150 times a year, this base closes an underwater drone's dry hull from below, against sea water at 10 bar. With z = 0 at its rim's underside, it meets a dome flange, 238.4 to 259 mm across, at z = 6 mm; a 278 mm clamp ring with twelve M4 threads, and a deck of 234 mm bore with eight M4 clearance holes and twelve 8 mm holes for the heads of the ring's screws, both on a 269 mm circle; a tunnel foot 55 mm across, with a 2 mm O-ring on a 52 mm groove floor, that ends at z = -9 mm and slides 2 mm; and ten M10 fittings with 10 × 1.5 O-rings on a 190 mm circle. At z = -24 mm a duct of 76 mm bore hangs by four M3 screws on a 95 mm circle, and two M4 screws at x = -47, y = ±8 mm hold a tether pulled with 294 N, while six M3 screws on the 95 mm circle hold battery and electronics inside.

A flat disc 9.5 mm thick, resting on its seal, would see about 1.25 × (122.5 / 9.5)² = 210 MPa before any hole is cut. So the base is dished. It drops to a flat land for the fittings at 9 mm, then to the belly at 24 mm, and rises in a bell to the tunnel's hub.

The land is 6.5 mm thick and the belly 9.5 mm, with rounded corners. I estimate 140 MPa, against 276 MPa yield for 6061-T6; a pressure test must confirm it.

The belly's threads are blind from both sides, 5.6 mm deep, so no screw pierces the pressure wall. The dome's groove is 2.7 mm deep and squeezes a 3.53 mm cord by 24 %. The hub's bore is 55.2 mm, with a 20° lead-in for the tunnel's O-ring. Two notches in the rim take a blade to lift the dome.

It is milled and turned from 40 mm plate, then anodised.

The model, in CadQuery:

```python
"""Hull base."""

import math
import cadquery as cq

JAW_SCREW_X = -47
JAW_PITCH = 16
HULL_D, RIM_T = 278, 6
LAND_DROP, LAND_T, BELLY_DROP, BELLY_T, THROAT_DROP = 9, 6.5, 24, 9.5, 9
HUB_D, HUB_TOP, SPIGOT_BORE, SPIGOT_D, SPIGOT_TOP, SPIGOT_FILLET = 61, 2, 224, 230, 14, 1
WET_SIDE = [(55, -BELLY_DROP, 5), (79, -LAND_DROP, 25), (106, -LAND_DROP, 5), (115, 0, 3)]    # radius, height and fillet of each corner
DRY_SIDE = [(SPIGOT_BORE / 2, LAND_T - LAND_DROP, 8), (78, LAND_T - LAND_DROP, 10), (62, BELLY_T - BELLY_DROP, 6), (36, BELLY_T - BELLY_DROP, 6), (HUB_D / 2, -5, 6)]
BELLY_SCREW_R, BELLY_THREAD = 47.5, 5.6         # blind threads from both sides
LEAD_IN_L, LEAD_IN_ANGLE = 2, 20                # of each bore that an O-ring slides into
PRY_R, PRY_W, PRY_DEPTH, PRY_ANGLES = 128.1, 12, 2, (15, 195)    # notches for a blade under the dome's flange
SEAL_BORE = 245
SEAL_GROOVE = (4.8, 2.7)
RING_SCREW_R = 134.5
RING_SCREWS = 12
DECK_SCREWS = 8                                 # tapped through the rim, between the ring's screws
TUNNEL_HOLE_D = 55.2
PORT_HOLE_D = 10.2
PORT_SEAT = (14, 1.1)
PORT_R, PORTS = 95, {"port": 340, "starboard": 114, "lift": 294, "tether": 90, "camera": 318, "switch": 66, "charge": 224, "vent": 200, "sensor": 248, "lamp": 270}
DUCT_BORE = 76
CAGE_ANGLES = (60, 120)
TRAY_ANGLES = (0, 180, 240, 300)
PITCH = {2: 0.4, 2.5: 0.45, 3: 0.5, 4: 0.7, 5: 0.8, 8: 1, 10: 1.5, 14: 1}
TAP_DRILL = {2: 1.6, 2.5: 2.05, 3: 2.5, 4: 3.3, 5: 4.2, 8: 7}
CLEAR = {2: 2.4, 2.5: 2.9, 3: 3.4, 4: 4.5, 5: 5.5}


def polar(r, angle):
    return r * math.cos(math.radians(angle)), r * math.sin(math.radians(angle))


def ring_of(r, count, start=0):
    return [polar(r, start + 360 * k / count) for k in range(count)]


SIDES = (1, -1)
RING_HOLES = ring_of(RING_SCREW_R, RING_SCREWS)
DECK_HOLES = ring_of(RING_SCREW_R, DECK_SCREWS, 180 / DECK_SCREWS)
LIFT_HOLES = ring_of(BELLY_SCREW_R, 4, 45)
JAW_HOLES = [(JAW_SCREW_X, s * JAW_PITCH / 2) for s in SIDES]
PORT_AT = {name: polar(PORT_R, angle) for name, angle in PORTS.items()}
LEAD_IN = LEAD_IN_L * math.tan(math.radians(LEAD_IN_ANGLE))
CAGE_HOLES, TRAY_HOLES = ([polar(BELLY_SCREW_R, a) for a in angles] for angles in (CAGE_ANGLES, TRAY_ANGLES))


def half_section(*points):
    """A closed outline of (radius, z) to revolve."""
    return cq.Workplane("XZ").polyline(points).close()


def drilled_depth(d, thread):
    return round(thread + 1.5 * PITCH[d] + 0.2, 1)


def tapped(d, thread):
    """A blind tapped hole from z = 0 downward, with the drill's run-on and point."""
    core, deep = TAP_DRILL[d] / 2, drilled_depth(d, thread)
    outline = half_section((0, 0), (0, -deep - 0.6 * core), (core, -deep), (core, -thread), (d / 2, -thread), (d / 2, 0))
    return outline.revolve(360, (0, 0, 0), (0, 1, 0))


def base_section():
    """From the bell's mouth along the wet side to the rim, and back along the dry side to the hub's bore."""
    bore, hub, spigot, rim = (d / 2 for d in (TUNNEL_HOLE_D, HUB_D, SPIGOT_D, HULL_D))
    outline = [(DUCT_BORE / 2, -BELLY_DROP, 0), *WET_SIDE, (rim, 0, 0), (rim, RIM_T, 0), (spigot, RIM_T, SPIGOT_FILLET), (spigot, SPIGOT_TOP - 1, 0),
               (spigot - 1, SPIGOT_TOP, 0), (SPIGOT_BORE / 2, SPIGOT_TOP, 0), *DRY_SIDE, (hub, HUB_TOP, 0), (bore + LEAD_IN, HUB_TOP, 0),
               (bore, HUB_TOP - LEAD_IN_L, 0), (bore, -THROAT_DROP, 0)]
    section = cq.Sketch().polygon([corner[:2] for corner in outline + outline[:1]])
    for r, z, radius in outline:
        if radius:
            section = section.reset().vertices(cq.selectors.NearestToPointSelector((r, z, 0))).fillet(radius)
    return section.reset()


base = cq.Workplane("XZ").placeSketch(base_section()).revolve(360, (0, 0, 0), (0, 1, 0))

rim_top = cq.Workplane("XY", origin=(0, 0, RIM_T))
base = base.cut(rim_top.circle(SEAL_BORE / 2 + SEAL_GROOVE[0]).circle(SEAL_BORE / 2).extrude(-SEAL_GROOVE[1]))

notch = (
    cq.Workplane("XY")
    .box(2 * PRY_W, PRY_W, PRY_DEPTH, centered=(False, True, False))
    .edges("|Z").fillet(3)
    .translate((PRY_R, 0, RIM_T - PRY_DEPTH))
)
for angle in PRY_ANGLES:
    base = base.cut(notch.rotate((0, 0, 0), (0, 0, 1), angle))

base = (
    base.copyWorkplane(rim_top)
    .pushPoints(list(PORT_AT.values())).hole(PORT_HOLE_D)
    .copyWorkplane(rim_top)
    .pushPoints(RING_HOLES).hole(CLEAR[4])
    .copyWorkplane(rim_top)
    .pushPoints(DECK_HOLES).hole(4)
)
base = base.cut(
    cq.Workplane("XY", origin=(0, 0, -LAND_DROP))
    .pushPoints(list(PORT_AT.values()))
    .circle(PORT_SEAT[0] / 2)
    .extrude(PORT_SEAT[1])
)

for d, holes in ((3, LIFT_HOLES), (4, JAW_HOLES)):
    thread = tapped(d, BELLY_THREAD).rotate((0, 0, 0), (1, 0, 0), 180)
    for p in holes:
        base = base.cut(thread.translate((*p, -BELLY_DROP)))
for p in TRAY_HOLES + CAGE_HOLES:
    base = base.cut(tapped(3, BELLY_THREAD).translate((*p, BELLY_T - BELLY_DROP)))

result = base
```
